- In a welding torch's shock sensor, three of these stand out radially from a steel ball, 120° apart, and lie in three 90° vees of a hardened ring. They alone set the neck's position.
- Datum: the ball's centre. The ball is Ø25.8; a seal groove inside reaches out to 6.05 mm radius. Each pin's hole in the ball is Ø3.98 H7, reamed down to 8.2 mm radius.
- The ring with the vees runs from 13 to 16.5 mm radius, and a bush closes it outside.
- A spring presses all three home with 340 N. In a collision the neck leans up to 10°, and one pin may take 540 N.
- After each blow the pins must slide home, greased, and repeat within hundredths of a millimetre.
- 4,500 a year.

Contact pressure rules here. At rest each pin takes 340 / 3 = 113 N, so 113 / √2 = 80 N on each flank, and I estimate about 2,400 MPa. In a crash, 540 / √2 = 382 N on one flank may reach some 4,000 MPa. That calls for through-hardened bearing steel, so I turn the pin from 100Cr6 rod, harden it and grind it.

It is Ø4 +0.008/0 and 8 mm long, for a press fit in the ball. With its foot at 8.2 mm radius, 4.7 mm sit in the ball and the nose ends at 16.2 mm, just inside the ring's rim.

A straight pin that leans 10° would bear on its end edge. The last 2.6 mm are therefore crowned at R10. Shank and crown are ground in one plunge, so they run true to each other. A 0.3 mm chamfer at the foot leads it into its hole.

CAD program (OpenSCAD, mm):

```openscad
// Locating pin.

$fn = 96;

CROWN_R = 10;
CROWN_ANGLE = 14;
PIN_CROWN_L = 2.6;
CROWN_SLOPE = tan(CROWN_ANGLE);
CROWN_TANGENT = CROWN_R * tan(CROWN_ANGLE / 2);
PIN_D = 4;
PIN_L = 8;
PIN_CHAMFER = 0.3;

// From its foot; hardened and ground, and pressed into the ball with its crowned nose outward
crown = PIN_L - PIN_CROWN_L + CROWN_TANGENT;

module pin() {
    rotate([0, 90, 0])
        rotate_extrude()
            polygon(concat(
                [[0, 0], [PIN_D / 2 - PIN_CHAMFER, 0], [PIN_D / 2, PIN_CHAMFER]],
                [for (a = [0 : CROWN_ANGLE])
                    [PIN_D / 2 - CROWN_R * (1 - cos(a)), PIN_L - PIN_CROWN_L + CROWN_R * sin(a)]],
                [[PIN_D / 2 - CROWN_SLOPE * (PIN_L - crown), PIN_L], [0, PIN_L]]
            ));
}

pin();
```
